- Holds the motor and gears that twist a toy car's axles.
- Datum: output axis (y, z = 0); depth runs from the motor's front face toward the lid.
- Motor: 20.1 x 15.1 mm, flats horizontal, 25 long, axis at (6.0, 12.9), front boss 6.1 mm.
- Two 2 mm gear pins at (16.6, 5.4) and (17.3, -7.6), from depth 1.3 to 23.3. Their wheels are 21.6 mm across and start at depths 3.8 and 6.9.
- The output wheel is 28.8 mm across, on a 7.8 mm sleeve that turns in this part and in the lid. The sleeve's end, chamfered 0.3 mm, lies at depth -0.2.
- The lid meets it at depth 20.5, with 2.2 mm tapping screws at (-16.4, ±9.5) and (29.3, -0.4).
- It stands on two body bosses, screwed from above: depth 7, y -23, z -1; and depth -6.5, y 24.5, z 3.
- Output torque 0.3 N m; a tooth load of 23 N acts on the output axis and, the opposite way, on the first pin.
- 200,000 a year.

All the axes must keep their distances, so one 1.5 mm back wall carries the motor, both pins and the sleeve. ABS moulds accurately enough and takes tapping screws.

The case draws along the shaft. Its wall, 1.2 mm at the rim and 1.6 mm at the back, follows the gears with about 0.8 mm to spare. Pin holes are blind, with 1 mm of wall behind them, so the pins cannot escape. Their bosses end 0.2 mm short of the wheels.

The motor needs no screws. It slides into a sleeve 17 mm long, whose last 3 mm are 0.04 mm tight on each side. The underside of this sleeve hangs 0.36 mm over the edge of the output bore, and would foul the chamfered end of the turning output sleeve by 0.16 mm if the bore stopped at the back wall's face. So the 8 mm bore runs on 1 mm into the motor's sleeve, which leaves 1.35 mm of wall there.

Two ears, 2 mm thick, reach the body's bosses. They stand 47.5 mm apart across the car, so the output torque loads each with 0.3 / 0.0475 = 6.3 N. Their holes lie across the draw and need two side pins in the mould.

The model, in FreeCAD:

```python
"""Gearbox case. Its x and y are the brief's y and z; its z runs along the car, and is -12.5 less the brief's depth. Names that end in _X are places along this z."""

import math
import FreeCAD as App
import Part
from FreeCAD import Vector

DRAFT = 1
RIB_DRAFT = 0.6
CORNER_R, ROOT_R = 0.8, 0.5  # inside corners between walls, and at the roots of ribs and bosses
PILOT_D = 1.7
CLEAR_D = 2.5
BOSS_D = 4.6
PIN_D = 2
PIN_SEAT_D = 2.1
PIN_END_PLAY = 0.3  # at each end of a pin, which is cut to within 0.2
LEAD_IN = 0.3
MOTOR_D = 20.1
MOTOR_FLATS = 15.1
MOTOR_BOSS_D = 6.1
PINION_TEETH = 10
TWIST_MODULE, TWIST_TEETH, FINAL_MODULE, FINAL_TEETH = 0.5, 42, 0.7, 40
MAIN_PIN_ANGLE, SIDE_PIN_ANGLE, MOTOR_ANGLE = 18, -87, 145  # from the shaft to the main pin, and from that to the other pin and the motor
LID_X, LID_T, CASE_BACK_X, CASE_WALL, SLEEVE_L = -33, 1.5, -12.5, 1.4, 17
MOTOR_GRIP, MOTOR_GRIP_L = 0.04, 3  # the motor is pressed into the bottom of its sleeve
TWIST_GEAR_X = (-16.3, -19.4, -22.5)  # the backs of the three compound gears
GEAR_PIN_X = -35.8
GEAR_PIN_L = 22
SLEEVE_D = 7.8
CASE_SCREWS, CASE_PILOT_X = [(-16.4, 9.5), (-16.4, -9.5), (29.3, -0.4)], -24.5
CASE_EARS, EAR_T = [(-19.5, -23, -1), (-6, 24.5, 3)], 2  # the screws that hold the gearbox down: place along the car (z here), across it (x here) and the height of the seat (y here)

ORIGIN, UP = Vector(0, 0, 0), Vector(0, 0, 1)


def sin(a):
    return math.sin(math.radians(a))


def cos(a):
    return math.cos(math.radians(a))


def tan(a):
    return math.tan(math.radians(a))


def bearing(a, b):
    return math.degrees(math.atan2(b[1] - a[1], b[0] - a[0]))


TWIST_CENTRES, FINAL_CENTRES = TWIST_MODULE * (PINION_TEETH + TWIST_TEETH) / 2, FINAL_MODULE * (PINION_TEETH + FINAL_TEETH) / 2
MAIN_PIN = (FINAL_CENTRES * cos(MAIN_PIN_ANGLE), FINAL_CENTRES * sin(MAIN_PIN_ANGLE))
SIDE_PIN, TWIST_MOTOR = ((MAIN_PIN[0] + TWIST_CENTRES * cos(a), MAIN_PIN[1] + TWIST_CENTRES * sin(a)) for a in (SIDE_PIN_ANGLE, MOTOR_ANGLE))


def block(x0, x1, y0, y1, z0, z1, draft=0.0):
    """A block with these sides at z0, drawn to z1; it narrows by the draft on the way."""
    (low, a), (high, b) = sorted([(z0, 0.0), (z1, abs(z1 - z0) * tan(draft))])
    # a wedge tapers along its y, so it is stood up afterwards
    wedge = Part.makeWedge(x0 + a, low, -y1 + a, -y1 + b, x0 + b, x1 - a, high, -y0 - a, -y0 - b, x1 - b)
    return wedge.rotated(ORIGIN, Vector(1, 0, 0), 90)


def rib(x0, x1, y0, y1, tip, root):
    """A drafted rib, with these sizes at its tip."""
    return block(x0, x1, y0, y1, tip, root, -RIB_DRAFT)


def post(x, y, d, z0, z1, draft=0.0):
    """A round boss or core pin of diameter d at z0, which widens by the draft toward z1. Its seam faces the middle of the case, where its neighbours swallow it."""
    base, height = Vector(x, y, min(z0, z1)), abs(z1 - z0)
    if draft:
        r0, r1 = d / 2, d / 2 + height * tan(draft)
        if z1 < z0:
            r0, r1 = r1, r0
        solid = Part.makeCone(r0, r1, height, base, UP)
    else:
        solid = Part.makeCylinder(d / 2, height, base, UP)
    return solid.rotated(base, UP, 180 if x > 0 else 0)


def rod(d, a, b):
    """A cylinder from one point to another."""
    axis = Vector(*b) - Vector(*a)
    return Part.makeCylinder(d / 2, axis.Length, Vector(*a), axis)


def turned(profile, x=0.0, y=0.0):
    """A profile of (radius, z), revolved about an upright axis."""
    points = [Vector(r, 0, z) for r, z in profile]
    face = Part.Face(Part.makePolygon(points + points[:1]))
    return face.revolve(ORIGIN, UP, 360).translated(Vector(x, y, 0))


def bore(x, y, d, mouth, floor, draft=0.0):
    """A cored hole of diameter d at its floor, with a lead-in at its mouth."""
    step, r = math.copysign(LEAD_IN, floor - mouth), d / 2 + (abs(floor - mouth) - LEAD_IN) * tan(draft)
    return turned([(0, mouth), (r + LEAD_IN, mouth), (r, mouth + step), (d / 2, floor), (0, floor)], x, y)


def pilot(x, y, mouth, floor, d=PILOT_D):
    """The drafted hole for a tapping screw; it has diameter d where the thread grips."""
    return bore(x, y, d - 2 * (abs(floor - mouth) - 2 * d) * tan(RIB_DRAFT), mouth, floor, RIB_DRAFT)


def middle(edge):
    return edge.valueAt((edge.FirstParameter + edge.LastParameter) / 2)


def creases(shape):
    """A shape's sharp inside corners, in a fixed order."""
    found = []
    for edge in shape.Edges:
        p = middle(edge)
        sides = [face for face in shape.Faces if any(edge.isSame(e) for e in face.Edges)]
        n = [face.normalAt(*face.Surface.parameter(p)) for face in sides]
        if math.degrees(n[0].getAngle(n[-1])) > 45 and shape.isInside(p + (n[0] - n[-1]) * 0.05, 1e-6, True):
            found.append(edge)
    return sorted(found, key=lambda edge: tuple(round(v, 2) for v in middle(edge)))


LOBES = [((0, 0), FINAL_MODULE * FINAL_TEETH / 2 + 1.1), *((pin, TWIST_MODULE * TWIST_TEETH / 2 + 1) for pin in (MAIN_PIN, SIDE_PIN)), (TWIST_MOTOR, 4.4)]


def lobes(grow, z0, z1, draft=0.0):
    """The room round the gears, grown by so much."""
    first, *rest = [post(x, y, 2 * (r + grow), z0, z1, draft) for (x, y), r in LOBES]
    return first.multiFuse(rest).removeSplitter()


def motor_pocket(play, z0, z1, draft):
    flats = block(-MOTOR_D, MOTOR_D, -MOTOR_FLATS / 2 - play, MOTOR_FLATS / 2 + play, z0, z1, -draft)
    can = post(0, 0, MOTOR_D + 2 * play, z0, z1, draft).rotated(ORIGIN, UP, 90)  # the flats take its seam away
    return can.common(flats).translated(Vector(*TWIST_MOTOR, 0))


def ear_holes(reach=EAR_T):
    return [rod(CLEAR_D, (y, z - 0.3, x), (y, z + reach + 0.3, x)) for x, y, z in CASE_EARS]


back, floor = CASE_BACK_X, CASE_BACK_X - LID_T
(x0, y0, z0), (x1, y1, z1) = CASE_EARS

room = lobes(0, floor, LID_X, RIB_DRAFT)
room = room.makeFillet(CORNER_R, [e for e in room.Edges if e.CenterOfMass.z > floor - 0.01])
# the bosses for the pins stand in the room, with rounded roots
room = room.cut([post(*MAIN_PIN, BOSS_D, TWIST_GEAR_X[0] + 0.2, back, DRAFT), post(*SIDE_PIN, BOSS_D - 0.6, TWIST_GEAR_X[1] + 0.2, back, RIB_DRAFT)])
room = room.makeFillet(ROOT_R, [e for e in room.Edges if abs(e.CenterOfMass.z - floor) < 0.01 and e.isClosed()])

# its corner clears the rounded edge of the motor's can
seat = motor_pocket(-MOTOR_GRIP, back, back + MOTOR_GRIP_L, 0)
seat = seat.makeFillet(CORNER_R, [e for e in seat.Edges if e.CenterOfMass.z < back + 0.01])

case = lobes(CASE_WALL, LID_X, back, RIB_DRAFT)
outside = [post(x, y, BOSS_D - 0.3, LID_X, back, RIB_DRAFT) for x, y in CASE_SCREWS]
outside += [rib(LOBES[0][1] + 0.5, math.hypot(x, y), -1.6, 1.6, LID_X, back).rotated(ORIGIN, UP, bearing((0, 0), (x, y))) for x, y in CASE_SCREWS[:2]]
outside += [block(y0 - 3.4, -LOBES[0][1], z0 + 0.04, z0 + EAR_T - 0.04, x0 - 3.4, back, -RIB_DRAFT), rib(y1 - 3.4, y1 + 3.4, z1 + 0.04, z1 + EAR_T - 0.04, x1 + 3.4, back - 0.5)]
case = case.multiFuse(outside).removeSplitter().Solids[0]
case = case.makeFillet(CORNER_R, creases(case))
case = case.multiFuse([motor_pocket(CASE_WALL + 0.1, back + SLEEVE_L, back, RIB_DRAFT), motor_pocket(CASE_WALL + 0.1 + SLEEVE_L * tan(RIB_DRAFT), back, floor, -DRAFT)]).removeSplitter()
case = case.cut([room, seat, motor_pocket(-MOTOR_GRIP, back + MOTOR_GRIP_L, back + SLEEVE_L, DRAFT)])
case = case.cut([bore(*pin, PIN_SEAT_D, TWIST_GEAR_X[k] + 0.2, GEAR_PIN_X + GEAR_PIN_L + PIN_END_PLAY, RIB_DRAFT) for k, pin in enumerate((MAIN_PIN, SIDE_PIN))])
case = case.cut([bore(0, 0, SLEEVE_D + 0.2, floor, back + 1), post(*TWIST_MOTOR, MOTOR_BOSS_D + 0.6, floor, back), *ear_holes()])  # the output bore runs on into the motor's sleeve, to clear the turning sleeve's end
case = case.cut([hole for x, y in CASE_SCREWS for hole in (pilot(x, y, LID_X, CASE_PILOT_X), post(x, y, PIN_D, CASE_PILOT_X + 1.5, back, RIB_DRAFT))])

result = case
Part.show(result)
```
